When power fails, a sprung pin must stop a robot joint by catching something on its motor shaft. Design that catch. Heights are from the motor's end face, radii from the shaft's axis.

- The catch is clamped with 175 N between two lined washers, 22 mm inside and 31 mm outside. The lower one ends at 0.5 mm. It slips between them at 1.3 to 1.9 N m, to soften the blow.
- The shaft is 21.96 mm across there and turns at up to 3030 rpm.
- The pin stands at radius 33 mm. Its foot, 5.92 mm across, lies flush with the end face and rises to 2 mm when power fails. A 2 mm stem above the foot is always in the way.
- The gear ratio is 101:1, and the joint may turn no more than 1.5° before it is caught.
- 900 a year.

1.5° at the joint is 151° at the motor. Two arms would stand 180° apart, which is too far; three catch within 120°, or 1.2° at the joint.

The spokes end at radius 31.6 mm. They clear the stem by about 0.4 mm and overlap the raised foot by 1.5 mm. At 1.5 mm thick, the star fills the height from 0.5 to 2 mm, so the foot meets its whole edge.

Each spoke tapers from 6 mm at the hub to 3 mm at the tip, which keeps it light and lets it spring under the blow. At full slip the pin pushes with 1.9 / 0.031 = 61 N, and the root sees 61 × 15.5 / 9 = 105 MPa. The first impact is far harder. At 3030 rpm the star itself carries 0.11 J (110 N mm), and a spoke bends 1 mm per 2400 N, so the pin pushes with up to √(2 × 2400 × 110) = 730 N, and the root sees 730 × 15.5 / 9 = 1260 MPa. With the slip that makes about 1370 MPa, hence 3 mm fillets at the roots and spring steel hardened and tempered to 1700 MPa, which yields at about 1500 MPa.

The 22.3 mm bore turns freely on the shaft. A flat shape in hard strip suits water-jet cutting, with no heat treatment afterwards. A laser would leave a brittle edge at the roots, where the blow pulls hardest.

CAD program (CadQuery, mm):

```python
"""Large brake star. Its underside is z = 0, which lies 0.5 mm above the motor's end face."""

import math
import cadquery as cq

STAR_T, STAR_SPOKES, STAR_FILLET = 1.5, 3, 3  # brake star
PIN_STEM = 2

star_bore_r = 11
pin_r = 33
clutch_r = 15.5
spoke = (6, 3)

tip, (root_w, tip_w) = pin_r - PIN_STEM / 2 - 0.4, spoke
half = tip_w / 2 + (root_w - tip_w) / 2 * tip / (tip - clutch_r)

arm = (
    cq.Workplane("XY")
    .polyline([(0, -half), (tip, -tip_w / 2), (tip, tip_w / 2), (0, half)])
    .close()
    .extrude(STAR_T)
)
star = cq.Workplane("XY").circle(clutch_r).extrude(STAR_T)
for k in range(STAR_SPOKES):
    star = star.union(arm.rotate((0, 0, 0), (0, 0, 1), 30 + k * 360 / STAR_SPOKES))

star = (
    star.edges("|Z")
    .filter(lambda e: abs(math.hypot(e.Center().x, e.Center().y) - clutch_r) < 0.01 and abs(e.Center().y) > 0.01)
    .fillet(STAR_FILLET)
)

result = star.cut(cq.Workplane("XY").circle(star_bore_r + 0.15).extrude(STAR_T))
```
